- Product: rack console drawer. This piece slides out carrying keyboard, palm rest and hinged screen.
- Datum: x from the middle, y behind the rack face, z above the unit's underside.
- Ball slides: faces at x ±206, from y 10; M3 threads at z 13, y 30, 185, 325, 355. The last two also hold the hinges, inside.
- Keyboard underside and palm-rest ribs: z 6.5, between y 18 and 209.5.
- Deck screws, from below: x ±65 and ±190, y 37; x ±80 and ±190, y 300.
- Hood supports, from below: x ±135 and ±144, y 325. Cover corners: x ±210.5, y 357, underside z 42.
- Shut lid: face at z 28, on 2 mm pads at x ±212, y 19.
- Cable arm pivot: x −118, y 343. Earth point: x −188, y 341.
- Fixed box begins at y 365.
- Leaning hands: 100 N near y 20.
- 3,000 a year.

The hard part is a wide, thin floor: 412 mm between slides, with 100 N on it. In flat 1.0 mm steel it would sag, and thicker sheet adds mass everywhere. I form five beads across it, 12 mm wide on top and 4 mm high. They make the beaded part about 40 times as stiff across the width. Their tops reach z 6.5, so keyboard and ribs stand on them directly.

The pan is punched from DC01, folded and powder-coated. A land 10 mm across round the earth point, on the floor's upper face, is masked from the coat, so that the 8 mm ring terminal seats on bare steel. Its side walls bolt to the slides, then turn outward at z 26 as ledges over them. Pads on the ledges meet the lid at z 28. Small front flanges cover the slides' ends.

Screws from below are countersunk, as the floor's underside is only 1.5 mm above the unit's. The arm's pivot hole is countersunk too, so its post can be peened flush. A lanced strap takes the loom's tie.

CAD program (CadQuery, mm):

```python
"""Tray pan."""

import cadquery as cq

SHEET = 1.0
SUNK_HEAD = 5.0
SUNK_HOLE = 3.6
STANDOFF = 4.2
BRIDGE = (18, 4, 3)
SLIDE_Z = 13
TRAY_SCREWS = (30, 185)
TRAY_STUD = (-188, 341)
TRAY_X, TRAY_Y, TRAY_Z, LEDGE_X, LEDGE_Z = 206, (7.5, 364), 1.5, 216, 26
FLOOR = TRAY_Z + SHEET
BEAD_X, BEAD_Y, BEAD_W, BEAD_H = 192, (20, 54, 96, 141, 186), 12, 4  # beads across the floor carry palm rests and keyboard
TRAY_TIE = (-145, 352)
ARM_X = -118
ARM_Y = (343, 356)
SHANK = 4
PEEN = 5.2
DECK_SCREWS = [(s * x, y) for s in (1, -1) for x, y in ((190, 37), (65, 37), (190, 300), (80, 300))]
HOOD_SCREW = (139.5, 339.5)
CORNER_SCREW = (210.5, 357)
HINGE_SCREWS = (325, 355)
FOOT_Y = 325
FOOT_PITCH = 9

INNER = SHEET  # bend radii
OUTER = 2 * SHEET

# Right half: floor, side wall with its ledge, and the ledge's front flange
floor = (
    cq.Workplane("XY", origin=(0, 0, TRAY_Z))
    .polyline([(0, -26), (170, -26), (TRAY_X - 2.5, -8.5), (TRAY_X - 2.5, TRAY_Y[1]), (0, TRAY_Y[1])])
    .close()
    .extrude(SHEET)
)
side = (
    cq.Workplane("XZ", origin=(0, TRAY_Y[1], 0))
    .moveTo(TRAY_X - 2.5, TRAY_Z)
    .lineTo(TRAY_X - OUTER, TRAY_Z)
    .tangentArcPoint((OUTER, OUTER))
    .lineTo(TRAY_X, LEDGE_Z - SHEET - INNER)
    .tangentArcPoint((INNER, INNER))
    .lineTo(LEDGE_X, LEDGE_Z - SHEET)
    .lineTo(LEDGE_X, LEDGE_Z)
    .lineTo(TRAY_X - SHEET + OUTER, LEDGE_Z)
    .tangentArcPoint((-OUTER, -OUTER))
    .lineTo(TRAY_X - SHEET, FLOOR + INNER)
    .tangentArcPoint((-INNER, -INNER))
    .lineTo(TRAY_X - 2.5, FLOOR)
    .close()
    .extrude(TRAY_Y[1] - TRAY_Y[0] - 2.5)
)
front = (
    cq.Workplane("YZ", origin=(TRAY_X + 1, 0, 0))
    .moveTo(TRAY_Y[0] + 2.5, LEDGE_Z)
    .lineTo(TRAY_Y[0] + OUTER, LEDGE_Z)
    .tangentArcPoint((-OUTER, -OUTER))
    .lineTo(TRAY_Y[0], FLOOR)
    .lineTo(TRAY_Y[0] + SHEET, FLOOR)
    .lineTo(TRAY_Y[0] + SHEET, LEDGE_Z - SHEET - INNER)
    .tangentArcPoint((INNER, INNER))
    .lineTo(TRAY_Y[0] + 2.5, LEDGE_Z - SHEET)
    .close()
    .extrude(LEDGE_X - TRAY_X - 1)
)
notch = cq.Workplane("XY", origin=(211.5, TRAY_Y[0], FLOOR)).box(
    LEDGE_X - 211.5, SHEET, 7 - FLOOR, centered=False
)
pan = floor.union(side).union(front.cut(notch))

# Screw holes of the right half; y runs backwards on the underside
wall = cq.Workplane(cq.Plane(origin=(TRAY_X - SHEET, 0, SLIDE_Z), xDir=(0, 1, 0), normal=(-1, 0, 0)))
underside = cq.Workplane(cq.Plane(origin=(0, 0, TRAY_Z), xDir=(1, 0, 0), normal=(0, 0, -1)))
ledge = cq.Workplane("XY", origin=(0, 0, LEDGE_Z))

pan = (
    pan.copyWorkplane(wall)
    .pushPoints([(y, 0) for y in TRAY_SCREWS])
    .cskHole(SUNK_HOLE, SUNK_HEAD, 90, SHEET)
    .copyWorkplane(wall)
    .pushPoints([(y, 0) for y in HINGE_SCREWS])
    .hole(3.2, SHEET)
    .copyWorkplane(underside)
    .pushPoints([(HOOD_SCREW[0] + s * FOOT_PITCH / 2, -FOOT_Y) for s in (-1, 1)])
    .cskHole(SUNK_HOLE, SUNK_HEAD, 90, SHEET)
    .copyWorkplane(ledge)
    .pushPoints([CORNER_SCREW])
    .hole(STANDOFF, SHEET)
)
pan = pan.mirror("YZ", union=True)

# Holes in the whole floor
pan = (
    pan.copyWorkplane(underside)
    .pushPoints([(x, -y) for x, y in DECK_SCREWS])
    .cskHole(SUNK_HOLE, SUNK_HEAD, 90, SHEET)
    .copyWorkplane(underside)
    .pushPoints([(ARM_X, -ARM_Y[0])])
    .cskHole(SHANK, PEEN, 90, SHEET)
    .copyWorkplane(cq.Workplane("XY", origin=(0, 0, FLOOR)))
    .pushPoints([TRAY_STUD])
    .hole(4, SHEET)
)

# A strap for a cable tie, lanced out of the floor
l, w, h = BRIDGE
strap = (
    cq.Workplane("XZ", origin=(TRAY_TIE[0], TRAY_TIE[1] + w / 2, FLOOR))
    .polyline([(l / 2, 0), (l / 2 - h, h), (h - l / 2, h), (-l / 2, 0)])
    .close()
    .extrude(w)
)
pan = pan.union(strap).cut(strap.translate((0, 0, -SHEET)))

# Beads, pressed up from below with 45 degree flanks
bead_foot = cq.Sketch().rect(2 * (BEAD_X + BEAD_H), BEAD_W + 2 * BEAD_H).vertices().fillet(BEAD_H + 2)
bead_top = cq.Sketch().rect(2 * BEAD_X, BEAD_W).vertices().fillet(2)
bead = (
    cq.Workplane("XY")
    .placeSketch(bead_foot, bead_top.moved(cq.Location(cq.Vector(0, 0, BEAD_H))))
    .loft(ruled=True)
)
for y in BEAD_Y:
    pan = pan.union(bead.translate((0, y, FLOOR))).cut(bead.translate((0, y, TRAY_Z)))

result = pan
```
